- Carries a solid rubber tyre on the middle axle of a pipe crawler. The wheel works only when the belly crosses an edge.
- Stations in mm from the crawler's middle plane:
  - axle: 15 mm seat, ending at 106.5, with a 5 mm wide, round-ended key from 88 to 104 that stands 2 mm proud
  - shoulder to clamp against: at 85, 31.4 mm across
  - cap: 29 mm across, pulled inward by the axle's end screw
  - fixed seal carrier: 38 mm across up to 84.5; 60 mm across, with screw heads, up to 74.2
  - tyre: bore 84 mm, from 78 to 109
  - a larger tyre turns outside 115
- 20 N m at peak, 245 N on the tyre.
- Sewage, grit.
- 480 a year.

The tyre must sit partly over the fixed seal carrier, so the hub is a rim on a thin web with a hollow on its inner side. The rim runs from 77 to 110, 1 mm past the tyre at each end. The web starts at 85 and clears the carrier's nose by 0.5 mm.

I turn it from a sawn slug of 6061-T6, mill out the ring between boss and rim, and broach the keyway. Rim and web are both 4 mm. Torque hardly loads the web: 20 N m at the boss gives 3.5 MPa of shear.

The key decides the boss. It presses with 20,000 / 7.5 = 2,670 N on 11 x 2 mm, or 121 MPa, which this alloy bears. A 30 mm boss leaves 5.2 mm over the keyway and covers the cap. It ends at 107, just past the axle, so the screw clamps the hub.

The model, in CadQuery:

```python
"""Middle wheel hub."""

import cadquery as cq

LEAD = 0.4  # lead-in chamfer of seats and spigots
KEY_W = 5
KEYWAY = 2.3
SMALL_IN, SMALL_OUT = 77, 110  # faces of the solid wheels
MIDDLE_HUB_D = 84
HUB_SEAT = 85
HUB_END = 107
WHEEL_WEB, WHEEL_BOSS, WHEEL_RIM = 89, 30, 4
AXLE_D = 15

d = MIDDLE_HUB_D
rim = d / 2 - WHEEL_RIM

hub = (
    cq.Workplane("XZ")
    .polyline([
        (AXLE_D / 2 + 0.3, HUB_SEAT),
        (rim, HUB_SEAT),
        (rim, SMALL_IN + 0.5),
        (rim + 0.5, SMALL_IN),
        (d / 2, SMALL_IN),
        (d / 2, SMALL_OUT),
        (rim + 0.5, SMALL_OUT),
        (rim, SMALL_OUT - 0.5),
        (rim, WHEEL_WEB),
        (WHEEL_BOSS / 2, WHEEL_WEB),
        (WHEEL_BOSS / 2, HUB_END),
        (AXLE_D / 2 + LEAD, HUB_END),
        (AXLE_D / 2, HUB_END - LEAD),
        (AXLE_D / 2, HUB_SEAT + 0.3),
    ])
    .close()
    .revolve(360, (0, 0, 0), (0, 1, 0))
)

keyway = cq.Workplane("XY", origin=(0, 0, HUB_SEAT)).box(
    KEY_W, AXLE_D / 2 + KEYWAY, HUB_END - HUB_SEAT, centered=(True, False, False)
)

result = hub.cut(keyway)
```
